Cover the outer side of a crank on a children's gait trainer, so that no finger of 5.6 mm can get in. All distances run outward from the crank disc's face; the disc is 196 mm across. A flat link comes in from the side and runs between 1.4 and 4.06 mm. Inside, a hub sweeps to 91 mm from the axis, and a screw head reaches out to 33.2 mm. Six M4 standoffs, which turn with the disc, end at 34.4 mm on a 160 mm circle, the first 45 degrees from the crank's line. The cover turns at up to 60 rpm, is knocked by feet and wiped daily. 600 a year.

At 600 a year a shallow round shell is a job for vacuum forming. ABS takes knocks and forms well.

The finger decides where the rim lies. At 5.46 mm from the disc it leaves the link 1.4 mm, as much as the link has on the disc's side, and the slot stays under 5.6 mm. A formed edge isn't true enough for that, so the rim is routed flat with the shell over a plug, the inside of its crown held down on the plug's top. Were it to lie on the crown's outside, any error in the crown's thickness would go into the depth, and the slot has only 5.6 − 5.46 = 0.14 mm to spare.

The inside is 34.4 − 5.46 = 28.94 mm deep, so the crown rests on the standoffs and clears the screw head. The rim is 198 mm across, 1 mm beyond the disc all round. With a 2 mm wall its inner radius is 97 mm, which clears the hub by 6 mm. The side has 4 degrees of draft and the crown a 7 mm edge radius, so the shell leaves its mould and its crown has no sharp corner. The router leaves the rim's two edges square, as they are drawn: both are broken by 0.3 mm, and the flat between them stays at 5.46 mm. Six 4.5 mm holes take the screws.

The model, in build123d:

```python
"""Disc cover. z = 0 is its rim, 5.46 outward from the crank disc's face; z runs outward, and x along the crank's line.
DISC_OUT is that face's distance from the machine's middle, and HUB_FROM, CARRIER_X and COVER_RIM count from there too."""

import math
from build123d import *

CLEAR = {3: 3.4, 4: 4.5, 5: 5.5, 6: 6.6, 8: 9}
PIN_BEARING = (15, 28, 7, 19.2, 19.7)  # 6902
DISC_OUT = 112
LINK_T, LINK_GAP, PIN_SHIM = 2.66, 1.4, 1  # the slot between disc and cover keeps out a small child's finger of 5.6; a shim at each end of the hub is picked to set each gap
LINK_SHOULDER = 4
COVER_D, COVER_WALL, COVER_STANDOFF, COVER_SCREW_R = 198, 2, 14, 80


def polar(r, degrees):
    return Vector(r * math.cos(math.radians(degrees)), r * math.sin(math.radians(degrees)))


def polygon(corners):
    """A face through corners (x, y) or (x, y, radius)."""
    if sum(a[0] * b[1] - a[1] * b[0] for a, b in zip(corners, [*corners[1:], corners[0]])) < 0:
        corners = corners[::-1]
    points, stops = [Vector(c[0], c[1]) for c in corners], []
    for k, (p, c) in enumerate(zip(points, corners)):
        u, v = (points[k - 1] - p).normalized(), (points[(k + 1) % len(points)] - p).normalized()
        r, half = c[2] if len(c) > 2 else 0, math.acos(u.dot(v)) / 2
        stops.append((p + u * (r / math.tan(half)), p + (u + v).normalized() * (r / math.sin(half) - r), p + v * (r / math.tan(half))) if r else (p,))
    edges = []
    for here, there in zip(stops, stops[1:] + stops[:1]):
        edges += [Edge.make_three_point_arc(*here)] if len(here) == 3 else []
        edges += [Edge.make_line(here[-1], there[0])] if (here[-1] - there[0]).length > 1e-6 else []
    return Face(Wire(edges))


def ring_of(r, count, first=0, centre=(0, 0)):
    return [(centre[0] + (p := polar(r, first + 360 * k / count)).X, centre[1] + p.Y) for k in range(count)]


def rod(at, way, d, length, mode=Mode.ADD):
    add(Solid.make_cylinder(d / 2, length, Plane(at, z_dir=way)), mode=mode)


def hole(at, way, d, depth):
    rod(at, way, d, depth, Mode.SUBTRACT)


def turned(*profile, mode=Mode.ADD):
    """Revolves (radius, z) corners about z."""
    add(Solid.revolve(Plane.XZ * polygon(profile), 360, Axis.Z), mode=mode)


Z = Vector(0, 0, 1)
HUB_FROM = DISC_OUT + LINK_GAP
HUB_LEN = 2 * PIN_BEARING[2] + LINK_SHOULDER
CARRIER_X = HUB_FROM + HUB_LEN + PIN_SHIM
COVER_RIM = HUB_FROM + LINK_T + LINK_GAP
COVER_DEEP = CARRIER_X + COVER_STANDOFF - COVER_RIM
COVER_SCREWS = ring_of(COVER_SCREW_R, 6, 45)


def cover_body(inset=0.0, sunk=0.0):
    r, high = COVER_D / 2 - inset, COVER_DEEP + COVER_WALL - inset
    slope = math.tan(math.radians(4))
    with BuildPart() as body:
        turned((0, -sunk), (r + sunk * slope, -sunk), (r - high * slope, high, 7 - inset), (0, high))
    return body.part


with BuildPart() as cover:
    add(cover_body())
    add(cover_body(COVER_WALL), mode=Mode.SUBTRACT)
    for x, y in COVER_SCREWS:
        hole((x, y, COVER_DEEP), Z, CLEAR[4], COVER_WALL)

result = cover.part
```
